This floor plate joins, at right angles, two of the hand-set slides that place a sensor head. The lower slide's carriage holds it; the upper slide is built on it.

Origin: the carriage's spigot axis, at its seat; x along the upper slide, z up on the bench and down in service.

- Spigot: 11.96 mm across, 8 mm high. A flat 4.5 mm from the axis faces +x, with a 90° cone sunk in it at z = 3.9. The plate must be locked there and drawn down.
- Cheeks: two bars on top at z = 8.3, from y = ±11.25 to ±20, 40 mm long, M2.5 threads at (±16.8, ±16.6).
- Roller ways: in the cheeks, undersides at z = 11.3, M2 threads at (±7, ±14.1), screwed from below.
- Stop pin: 2.5 x 16 mm, at x = -12, top at z = 17.8. A spring pulls on it with up to 7 N at z = 13.2.
- Lower knob's block: 10.5 mm wide at the seat, reaches z = 1.1 and comes up to 3 mm under the -y edge.

Clean room, 300 a year.

A 40 x 40 mm plate, 8.3 mm thick, matches the cheeks' length and outer faces. It is milled from 6061 bar and anodised. The thickness covers the 8 mm spigot, so nothing stands up between the cheeks.

The 12 mm bore fits the spigot with 0.04 mm of play. An M3 screw from the +x side locks it, in 7 mm of thread. Its axis is at z = 4.1, 0.2 mm above the cone's, so the tip rides on the cone's upper flank and pulls the plate onto its seat. The head lies in a 4.5 mm deep counterbore, inside the outline.

Four M2.5 screws hold the cheeks and four M2 screws the ways, all from below. Their heads are sunk 3 mm, because the plate's underside has to lie flat on the carriage.

The stop pin is pressed into a hole right through the plate and is held over 6.5 mm, against a pull 4.9 mm above the top face.

A notch in the -y edge, 16 mm wide, 4.5 mm long and 1.6 mm deep, clears the lower knob's block by 0.5 mm in height.

The model, in FreeCAD:

```python
"""Y base. Here z = 0 lies 16.8 mm above the spigot's seat; x and y are the brief's."""

import FreeCAD as App
import Part
from FreeCAD import Vector

CLEARANCE = {1.6: 1.8, 2: 2.4, 2.5: 2.9, 3: 3.4, 4: 4.5, 8: 8.4}
COUNTERBORE = {1.6: 3.3, 2: 4.3, 2.5: 5, 3: 6, 4: 8, 8: 14}
PRESS = 0.02
STAGE_W = 40
TRACK_Y = 10.5
WAY_HOLES = (-7, 7)
WAY_HOLE_Y = 3.6
OUTER_WAY_SCREWS = [(x, side * (TRACK_Y + WAY_HOLE_Y)) for side in (1, -1) for x in WAY_HOLES]
PIN_D = 2.5
PIN_X = 12
CHEEK_SCREWS = [(x, y) for x in (-16.8, 16.8) for y in (-16.6, 16.6)]
SWIVEL_D = 12
SWIVEL_SCREW_Z = -12.7
Y_BASE = (-16.8, -8.5)
Y_SCREW_SEAT = -13.8
Y_NOTCH_TOP = -15.2
X = Vector(1, 0, 0)
Z = Vector(0, 0, 1)


def both(width, middle=0):
    return middle - width / 2, middle + width / 2


def block(x, y, z):
    return Part.makeBox(x[1] - x[0], y[1] - y[0], z[1] - z[0], Vector(x[0], y[0], z[0]))


def pocket(x, y, z, radius):
    cutter = block(x, y, z)
    upright = [e for e in cutter.Edges if e.BoundBox.ZLength > (z[1] - z[0]) / 2]
    return cutter.makeFillet(radius, upright)


def drill(at, way, d, depth):
    return Part.makeCylinder(d / 2, depth, Vector(*at), way)


def counterbore(at, way, d, depth, seat):
    return drill(at, way, CLEARANCE[d], depth).fuse(drill(at, way, COUNTERBORE[d], seat))


low, top = Y_BASE
base = block(both(STAGE_W), both(STAGE_W), Y_BASE)
base = base.cut(drill((0, 0, low), Z, SWIVEL_D, top - low))
base = base.cut(drill((STAGE_W / 2, 0, SWIVEL_SCREW_Z), -X, 3, STAGE_W / 2))
base = base.cut(counterbore((STAGE_W / 2, 0, SWIVEL_SCREW_Z), -X, 3, 7, 4.5))
base = base.cut(drill((-PIN_X, 0, low), Z, PIN_D - PRESS, top - low))
for d, places in ((2, OUTER_WAY_SCREWS), (2.5, CHEEK_SCREWS)):
    for at in places:
        base = base.cut(counterbore((*at, low), Z, d, top - low, Y_SCREW_SEAT - low))
base = base.cut(pocket(both(16), (-STAGE_W, 4.5 - STAGE_W / 2), (low, Y_NOTCH_TOP), 1.6))  # room for the lower knob's block

result = base.removeSplitter()
Part.show(result)
```
